A small toy robot trails a soft rubber roller at its tail, and this part carries the roller under a circuit board.

- Board: 1.6 mm thick, with an 11 mm wide notch for the roller. One 1.5 mm hole on each side of the notch, 14.6 mm between centres, with copper round it on the underside.
- Roller: 9 mm long, 1.5 mm bore, free to turn. Its axis lies 2.5 mm below the board's top face, level and crosswise.
- The roller is rubber and can be stretched on over an end.
- Load: 0.23 N upward from the floor.
- Nothing may stand more than 1 mm above the board.
- A beginner fits it, with pliers, a screwdriver and a small soldering iron to hand. Dry rooms only; 20,000 a year.

One bent wire can be shaft and both brackets at once: a staple whose legs go up into the two holes. I take 1.2 mm mild steel wire, tinned so that it solders. It leaves 0.3 mm in the holes for solder and 0.3 mm in the roller's bore for free turning.

Taken as a point load at mid-span, 0.23 N gives 0.23 × 14.6 / 4 = 0.84 N mm. On a section modulus of 0.17 mm³ that is 5 MPa, so the fits settle the wire size, not strength.

The two bends have a centre-line radius of 1.2 mm. That leaves 12.2 mm straight between them for the 9 mm roller. The legs end 0.2 mm above the board, so the builder sees that they are fully home. Both ends have a 0.3 mm chamfer, which leads one leg into the tight path through the rubber and both into their holes.

CAD program (build123d, mm):

```python
"""Axle. A staple under the board, with chamfered ends that lead into the soft roller's bore and the pads."""

from build123d import *

AXLE_D, AXLE_SPAN, AXLE_R, AXLE_Z, AXLE_PROUD, AXLE_CHAMFER = 1.2, 14.6, 1.2, -2.5, 0.2, 0.3


def bent_wire(points, diameter, radius):
    """Round wire through the points, with bends of that radius."""
    with BuildPart() as wire:
        with BuildLine() as path:
            FilletPolyline(*points, radius=radius)
        with BuildSketch(Plane(points[0], z_dir=Vector(points[1]) - Vector(points[0]))):
            Circle(diameter / 2)
        sweep(path=path.wire())
    return wire.part


half = AXLE_SPAN / 2
staple = bent_wire([(0, -half, AXLE_PROUD), (0, -half, AXLE_Z), (0, half, AXLE_Z), (0, half, AXLE_PROUD)], AXLE_D, AXLE_R)
with BuildPart() as axle:
    add(staple)
    chamfer(axle.edges().group_by(Axis.Z)[-1], AXLE_CHAMFER)

result = axle.part
```
